This part grips smooth panels for a robot's vacuum gripper, sealing on a 60 mm circle. We need 20,000 a year.

It hangs on a hollow metal fitting under a flat holder face, 20 mm across. Measured down from that face, the fitting has:
- shank 10 mm across, to 4.5 mm
- body 13 mm across, to 15 mm
- flange 30 mm across, to 16.4 mm
- boss 24 mm across, to 17.4 mm

Air leaves through its centre. The work must lie within 25 mm of the holder and never touch metal.

Vacuum is 0.7 bar, at most 0.95, when the pull is 225 N. An upright panel adds 41 N sideways and tilts the part by up to 6°. Work is flat or curved down to 350 mm radius, at -20 to +160 °C.

Users push the fitting in and out by hand. The mould opens in a straight pull; undercuts must be small and local. Tolerance on the shank's bore is 0.2 mm.

Heat, cold and a lip that must bend point to silicone, 50 Shore A. Injected as liquid, it comes out in one piece, with the mould parting at the lip's outer edge to keep flash off the seal.

The 225 N hangs on the roof of a 30 mm groove, over the flange. A ledge below would be an undercut all round, so eight lugs, 4.5 mm wide, reach 3 mm under the flange and stop at the boss.

The neck is 9.6 mm across: 0.4 mm of stretch on the shank, twice the tolerance, seals it.

A height of 21.5 mm puts the metal 4.1 mm above the lip. Flattening takes about 1.4 mm and a 6° tilt 1.3 mm, so 1.4 mm stays clear.

The tightest curve drops 30² / 700 = 1.3 mm at the edge. A 5° dish clears its crown, and the skirt thins from 2.2 mm to a 0.8 mm edge to follow it. Eight channels carry vacuum outward once the dish lies flat, and stop short of the thin skirt.

The part in CadQuery (millimetres):

```python
"""Suction cup. Z runs up the cup's axis from 0 at the lip's sealing land; the holder's face lies at HEIGHT."""

import math
import cadquery as cq

LIP_D = 60
HEIGHT = 21.5
LIP_EDGE = 0.8  # height of the blunt edge
EDGE_LEAN = 10  # the edge leans in from the parting line
SKIRT_ANGLE = 20
FLARE_D = 49.5  # here the flare meets the skirt, in a faint crease
FLARE_R = 10
DOME_D = 39.5
DOME_H = 18
SHOULDER_R = 6
COLLAR_D = 17
EDGE_R = 0.3  # on the collar's foot, rim and mouth
LAND = 0.5  # flat sealing land under the lip
DISH_ANGLE = 5  # just deep enough for the tightest curved work
FACE_Z = 4.1  # the fitting's face: over 1 clear of the work when vacuum and side load tilt the cup
SHANK_D = 10  # under the fitting's M10 x 1.5 thread (ISO 261), which stands above the collar
NECK_GRIP = 0.4  # the neck is stretched over the shank and seals on it: twice the moulding's tolerance
NECK_L = 4.5
SOCKET_D = 13  # at its top
SOCKET_DRAFT = 1
GROOVE_D = 30  # its roof rests on the flange and carries the load, close to the lip's root and wide against tilting
GROOVE_H = 1.4
LUG_REACH = 3  # a lug on each pad is buttoned under the flange by a tug on the skirt, and stays there under side load
LUG_W = 4.5  # the gaps between the lugs let the cup strip off the mould's core
LUG_LEAD_IN = 1
BOSS_H = 1
LEAD_IN = 0.6  # on socket and neck
SEAT_R = 0.5
CHANNELS = 8
CHANNEL_W = 2  # at its floor
CHANNEL_H = 0.8
CHANNEL_DRAFT = 10
CHANNEL_R = 0.5
CHANNEL_END = 24  # from the axis: under the flare, short of the thin skirt
LIP_R = LIP_D / 2
SKIRT_R = LIP_R - LIP_EDGE * math.tan(math.radians(EDGE_LEAN))
FLARE_FOOT = LIP_EDGE + (SKIRT_R - FLARE_D / 2) * math.tan(math.radians(SKIRT_ANGLE))
FLARE_TOP = FLARE_FOOT + math.sqrt(FLARE_R**2 - (FLARE_R - (FLARE_D - DOME_D) / 2) ** 2)
DISH_R = LIP_R - LAND
THROAT_D = GROOVE_D - 2 * LUG_REACH
DISH_H = (DISH_R - THROAT_D / 2) * math.tan(math.radians(DISH_ANGLE))
GROOVE_Z = FACE_Z + BOSS_H
SOCKET_Z = GROOVE_Z + GROOVE_H
NECK_Z = HEIGHT - NECK_L
NECK_D = SHANK_D - NECK_GRIP
SOCKET_MOUTH_D = SOCKET_D + 2 * (NECK_Z - SOCKET_Z) * math.tan(math.radians(SOCKET_DRAFT))


def corners(half, *places):
    """The corners of a half section that lie at these (radius, height)."""
    nearest = [cq.selectors.NearestToPointSelector((r, z, 0)) for r, z in places]
    return half.reset().vertices(sum(nearest[1:], nearest[0]))


def air_channel():
    """The room of one channel along +x; its floor follows the dish, from inside the throat to its round end."""
    start = THROAT_D / 2 - CHANNEL_W
    return (
        cq.Workplane("XY", origin=((start + CHANNEL_END) / 2 - DISH_R, 0, CHANNEL_H))
        .slot2D(CHANNEL_END - start, CHANNEL_W)
        .extrude(-2 * CHANNEL_H, taper=-CHANNEL_DRAFT)
        .faces(">Z").edges().fillet(CHANNEL_R)
        .rotate((0, 0, 0), (0, 1, 0), DISH_ANGLE)
        .translate((DISH_R, 0, 0))
    )


crease, flare, shoulder = (FLARE_D / 2, FLARE_FOOT), (DOME_D / 2, FLARE_TOP), (DOME_D / 2, DOME_H)
collar_foot, collar_rim = (COLLAR_D / 2, DOME_H), (COLLAR_D / 2, HEIGHT)
throat, lug = (THROAT_D / 2, DISH_H), (THROAT_D / 2, GROOVE_Z)
groove_floor, groove_roof = (GROOVE_D / 2, GROOVE_Z), (GROOVE_D / 2, SOCKET_Z)
socket, socket_top = (SOCKET_MOUTH_D / 2, SOCKET_Z), (SOCKET_D / 2, NECK_Z)
neck, mouth = (NECK_D / 2, NECK_Z), (NECK_D / 2, HEIGHT)
half_sweep = math.asin((FLARE_TOP - FLARE_FOOT) / FLARE_R) / 2
flare_middle = (
    DOME_D / 2 + FLARE_R * (1 - math.cos(half_sweep)),
    FLARE_TOP - FLARE_R * math.sin(half_sweep),
)
channel = air_channel()

# Lip, skirt, flare, dome and collar
outside = (
    cq.Sketch()
    .segment(flare, shoulder)
    .segment(collar_foot)
    .segment(collar_rim)
    .segment((0, HEIGHT))
    .segment((0, 0))
    .segment((LIP_R, 0))
    .segment((SKIRT_R, LIP_EDGE))
    .segment(crease)
    .arc(crease, flare_middle, flare)
    .assemble()
)
outside = corners(outside, shoulder).fillet(SHOULDER_R)
outside = corners(outside, collar_foot, collar_rim).fillet(EDGE_R)
cup = cq.Workplane("XZ").placeSketch(outside.reset()).revolve(360, (0, 0, 0), (0, 1, 0))

# The air's way: dish, throat, groove, socket and neck
inside = cq.Sketch().polygon([
    (0, 0), (DISH_R, 0), throat, lug, groove_floor, groove_roof,
    socket, socket_top, neck, mouth, (0, HEIGHT), (0, 0),
])
inside = corners(inside, throat).chamfer(LUG_LEAD_IN)
inside = corners(inside, socket, neck).chamfer(LEAD_IN)
inside = corners(inside, groove_floor, groove_roof, socket_top).fillet(SEAT_R)
cup = cup.cut(cq.Workplane("XZ").placeSketch(inside.reset()).revolve(360, (0, 0, 0), (0, 1, 0)))
cup = cup.faces(">Z").edges(cq.selectors.RadiusNthSelector(0)).fillet(EDGE_R)

# Gaps between the lugs, out to the groove's wall; a channel opens into each
lugs = (
    cq.Workplane("XY")
    .polarArray(GROOVE_D / 2, 0, 360, CHANNELS)
    .rect(3 * LUG_REACH, LUG_W)
    .extrude(GROOVE_Z + GROOVE_H / 2)
)
gaps = (
    cq.Workplane("XY")
    .circle(GROOVE_D / 2)
    .extrude(GROOVE_Z + GROOVE_H / 2)
    .cut(lugs)
    .edges("|Z")
    .filter(lambda e: math.hypot(e.Center().x, e.Center().y) > THROAT_D / 2)
    .fillet(SEAT_R)
)
cup = cup.cut(gaps)

# Air channels
for i in range(CHANNELS):
    cup = cup.cut(channel.rotate((0, 0, 0), (0, 0, 1), (i + 0.5) * 360 / CHANNELS))

result = cup
```
